An aluminium plate carries the truck's motor drives, contactors and hydraulic pack, about 14 kg with the plate itself. It has to stand off from the steel cheek beside it, so that cables and the lift linkage have room behind. Please design the distance piece.

There are four places a truck, so 1,200 a year. The cheek's face and the plate's back are 47 mm apart. At each place an M8 countersunk screw runs from the plate into a thread in the cheek and is tightened to about 15 kN. The pump shakes the plate while it runs, and the screws must stay tight. The space is dry, under covers.

The piece only has to take the screw's clamping force squarely, so a length of tube will do. 18 outside and 10 inside leave 176 mm² of wall, which 15 kN loads to 85 MPa. 6061-T6 bears about three times that, so the piece doesn't settle and the screw keeps its tension. The weight of 14 kg is small beside that force.

The 10 bore gives an M8 screw 1 mm all round, and the piece drops over it without care. The 4 mm wall makes a face wide enough not to dig into the aluminium plate.

It is sawn from stock tube to 47 long. Length is the one size that matters: the four should be cut at one stop setting, so that the plate isn't pulled crooked.

The part in CadQuery (millimetres):

```python
"""Plate spacer."""

import cadquery as cq

CHEEK_Y = 140
CHEEK_T = 10
BAY_Y = 197

SPACER_L = BAY_Y - CHEEK_Y - CHEEK_T
outer = 18
inner = 10
length = SPACER_L

result = cq.Workplane("XY").circle(outer / 2).circle(inner / 2).extrude(length)
```
